- A lid over the belt drive in the side of a robot's forearm.
- Datum: the forearm's midplane and the wrist axis, which crosses it squarely.
- Rim face 68 mm from the midplane: half-round with radius 39 about the wrist axis, then straight and 78 high to a square end at 214, with corners of 8. The gasket takes 0.4 mm.
- A 70 mm reducer bore fills the round end.
- M3 threads, along and up from the wrist axis: 205/±34, 88/±35, 30/±35 and −38.5/0. The last is in an 8 mm ear on the rim's outer edge.
- Pulley discs turn as far out as 72.8 mm.
- When the forearm rolls over, this side passes a link 83 mm from the midplane.
- Dust, oil mist, occasional knocks.
- 200 a year.

Everything has to fit between the pulleys at 72.8 mm and the passing link at 83. I put the outer face at 78, which leaves 5 mm to the link while the two lie parallel. A 3.8 mm wall then has its inner face at 74.2, 1.4 mm clear of the discs.

The forearm rolls about its own long axis, which lies in the midplane, and the lid's rounded long edges swing round 85.6 mm from that axis. That is 2.6 mm past the link's face, so they would strike the link if the forearm rolled over beside it. A rounder edge wouldn't cure that, as the screw heads swing about as far. So I ask the designer of the robot's controller to allow no more than 7° of roll while the lid is beside the link, either way from parallel, which leaves 1.4 mm. The arm mustn't run without that limit.

The lid is a shallow tray, sand cast in A356 from a simple pattern, with 2° of draft outside and 3° inside. Its outer edge is rounded by 4.5 mm, as it sweeps past people and work.

Screw heads must not stand out into that 5 mm gap. Each sits in a 6 mm wide notch, milled down to 74 mm and open to the nearest edge. An M3 head then ends at 77, below the face. Bosses of 12 mm in the hollow back up the seats. The notches cut through the rounded outer edge, and milling leaves their rims sharp just where people may brush against them. So the machinist breaks these by 0.5 mm with a deburring blade, all the way round, before the lid goes on an arm. That is hand work, called for by a note on the drawing, and the model shows the rims as milled.

At the round end the reducer leaves no room inside the rim, so the lid has a small ear to match the forearm's.

The model, in CadQuery:

```python
"""Far forearm cover."""

import math
import cadquery as cq

COVER_WALL = 3.8
CLEAR = {3: 3.4, 4: 4.5, 5: 5.5, 6: 6.6, 8: 8.5, 12: 13.5}
GASKET_GAP = 0.4
ARM_R = 39
ARM_SEAM = 68
ARM_OUT = 78
ARM_BACK = 214
FAR_EAR, FAR_EAR_D = (-38.5, 0), 8  # outside the reducer's seat
FAR_SCREWS = [(205, 34), (205, -34), (88, 35), (88, -35), (30, 35), (30, -35), FAR_EAR]  # but for the last
ARM_SCREW_SEAT = 74
NOTCH = 6


def across(x):
    """The side view (y, z) at x."""
    return cq.Workplane("YZ", origin=(x, 0, 0))


def arm_outline(plane, inset=0):
    r = ARM_R - inset
    back = ARM_BACK - inset
    corner = 8 - inset
    return (
        plane.moveTo(0, -r)
        .lineTo(back - corner, -r)
        .tangentArcPoint((corner, corner))
        .lineTo(back, r - corner)
        .tangentArcPoint((-corner, corner))
        .lineTo(0, r)
        .threePointArc((-r, 0), (0, -r))
        .close()
    )


seam = ARM_SEAM + GASKET_GAP
depth = ARM_OUT - seam
edge = 4.5
boss = 12

# The outside of a shallow cast lid
cover = arm_outline(across(seam)).extrude(depth, taper=2).faces(">X").edges().fillet(edge)
ear_height = ARM_SCREW_SEAT - seam
ear_r = (FAR_EAR_D - 0.3) / 2
ear = cq.Solid.makeCone(
    ear_r + ear_height * math.tan(math.radians(2)),
    ear_r,
    ear_height,
    cq.Vector(seam, *FAR_EAR),
    cq.Vector(1, 0, 0),
)
cover = cover.union(cq.Workplane(obj=ear))

# and its hollow with a boss for each screw
hollow = (
    arm_outline(across(seam), COVER_WALL)
    .extrude(depth - COVER_WALL, taper=3)
    .faces(">X")
    .edges()
    .fillet(max(edge - 3.5, 2))
)
for y, z in FAR_SCREWS:
    post = cq.Solid.makeCone(boss / 2, boss / 2 + 0.5, 10, cq.Vector(seam, y, z), cq.Vector(1, 0, 0))
    hollow = hollow.cut(cq.Workplane(obj=post))
cover = cover.cut(hollow)

# From each screw out over the nearest edge
reach = NOTCH + 2
for y, z in FAR_SCREWS:
    if z:
        middle, angle = (y, z + math.copysign(reach / 2, z)), 90
    else:
        middle, angle = (y - reach / 2, z), 0
    notch = (
        across(ARM_SCREW_SEAT)
        .pushPoints([middle])
        .slot2D(reach + NOTCH, NOTCH, angle)
        .extrude(ARM_OUT - ARM_SCREW_SEAT)
    )
    cover = cover.cut(notch)  # shown as milled; their rims are then broken by 0.5 mm by hand

holes = across(ARM_SEAM).pushPoints(FAR_SCREWS).circle(CLEAR[3] / 2).extrude(ARM_OUT - ARM_SEAM)

result = cover.cut(holes)
```
